Between the two end housings of a servo motor, this piece holds the wound iron stack and carries its heat, some 50 W from the winding alone, to them. From its front joint face, the stack (63.09 mm across, 80 long) lies from 6 to 86, with a 2 x 2 x 20 key at 240 degrees reaching 32.2 mm from the axis; each end housing enters by a 65.94 mm register 5 long with an O-ring, the rear joint face being at 92, and is clocked by a 3 mm dowel at x 22.5, y -30.5, while four M4 screws pass on a 76 mm circle on the diagonals. Peak torque is 7.8 N m, motors stand at 80 mm pitch in paper dust that clogs gaps, and 1,500 are needed a year.

Every section along the length is nearly the same, so an extruded 6063-T6 profile, sawn a millimetre over the 92 mm, needs little more than facing, boring and drilling. It also brings the key's channel for nothing. Its outside is a plain 70 mm square: fins would fill with dust.

The seat is 63.00 mm, so the stack is gripped with 0.09 mm of interference. An even wall on a rigid stack would bear 70,000 x 0.09/63 = 100 MPa. This one is only 3.5 mm thick in the middle of each flat, yet stretches like an even wall of about 6, so the flats would bear 100 x 6/3.5 = 171 MPa. The stack's 4.5 mm of steel behind the slots gives too, and leaves 200 x 4.5/(200 x 4.5 + 70 x 6) = 68% of that: some 117 MPa, which the alloy bears, as it yields at 170 or more. A ledge of 61.5 mm at the front stops the stack at 6.

Both registers are 66 mm and 5.2 deep, finished after the shrink fit because it distorts the tube. The key's channel is 32.5 mm deep from the axis, less than the register's 33, so it doesn't cut the O-rings' seats. The corners are turned to 93.5 mm as a true grip for later chucking. The screws get 5 mm holes, which leave 2.5 mm of wall to the register.

The part in CadQuery (millimetres):

```python
"""Stator housing. Its front joint face lies at z = 0, and all behind that face has negative z."""

from math import cos, radians, sin
import cadquery as cq

SIDE = 70
CORNER_D = 93.5  # the corners are turned, as a true grip for the later chuckings
TUBE_L = 92
LEAD_IN, EDGE = 0.5, 0.3
CORNERS = (45, 135, 225, 315)
REGISTER_D = 66
REGISTER_DEPTH = 5.2
TIE_CIRCLE = 76
TIE_WAY_D = 5
DOWEL_AT = (22.5, -30.5)
DOWEL_D = 3
DOWEL_TIGHT = 0.02
DOWEL_ROOM_L = 5
STATOR_D = 63
STATOR_STOP_D = 61.5
LAMINATION_T, LAMINATIONS = 0.5, 160
STACK_L = LAMINATION_T * LAMINATIONS
STACK_INSET = (TUBE_L - STACK_L) / 2
STATOR_KEY_ANGLE = 240
CHANNEL_W, CHANNEL_FLOOR, KEY_EDGE = 2.4, 32.5, 0.2  # the key's channel in the extrusion, inside the O-rings' seats


def polar(r, angle):
    return r * cos(radians(angle)), r * sin(radians(angle))


TIE_HOLES = [polar(TIE_CIRCLE / 2, a) for a in CORNERS]


def turned_square(length, corner=CORNER_D):
    """The body's square, its corners turned."""
    turned = cq.Workplane("XY").circle(corner / 2).extrude(-length)
    return cq.Workplane("XY").rect(SIDE, SIDE).extrude(-length).intersect(turned)


def tube_bore():
    """(r, z) through the stator housing, from the front: register, the stack's stop, its seat, register"""
    register, seat, stop = REGISTER_D / 2, STATOR_D / 2, STATOR_STOP_D / 2
    return [(register + EDGE, 0), (register, -LEAD_IN), (register, -REGISTER_DEPTH), (stop, -REGISTER_DEPTH), (stop, -STACK_INSET), (seat, -STACK_INSET),
            (seat, -TUBE_L + REGISTER_DEPTH + LEAD_IN), (seat + LEAD_IN, -TUBE_L + REGISTER_DEPTH), (register, -TUBE_L + REGISTER_DEPTH), (register, -TUBE_L + LEAD_IN), (register + EDGE, -TUBE_L)]


def key_channel():
    """The stator key's channel, open toward the axis"""
    return (
        cq.Workplane("XY")
        .center(CHANNEL_FLOOR - CHANNEL_W, 0)
        .rect(2 * CHANNEL_W, CHANNEL_W)
        .extrude(-TUBE_L)
        .edges("|Z")
        .fillet(KEY_EDGE)
        .rotate((0, 0, 0), (0, 0, 1), STATOR_KEY_ANGLE)
    )


bore = (
    cq.Workplane("XZ")
    .polyline([(0, 0), *tube_bore(), (0, -TUBE_L)])
    .close()
    .revolve(360, (0, 0), (0, 1))
)

housing = (
    turned_square(TUBE_L)
    .cut(bore)
    .cut(key_channel())
    .copyWorkplane(cq.Workplane("XY"))
    .pushPoints(TIE_HOLES)
    .hole(TIE_WAY_D)
)
for top in (0, -TUBE_L + DOWEL_ROOM_L):
    housing = (
        housing.copyWorkplane(cq.Workplane("XY", origin=(0, 0, top)))
        .pushPoints([DOWEL_AT])
        .hole(DOWEL_D - DOWEL_TIGHT, DOWEL_ROOM_L)
    )

result = housing
```
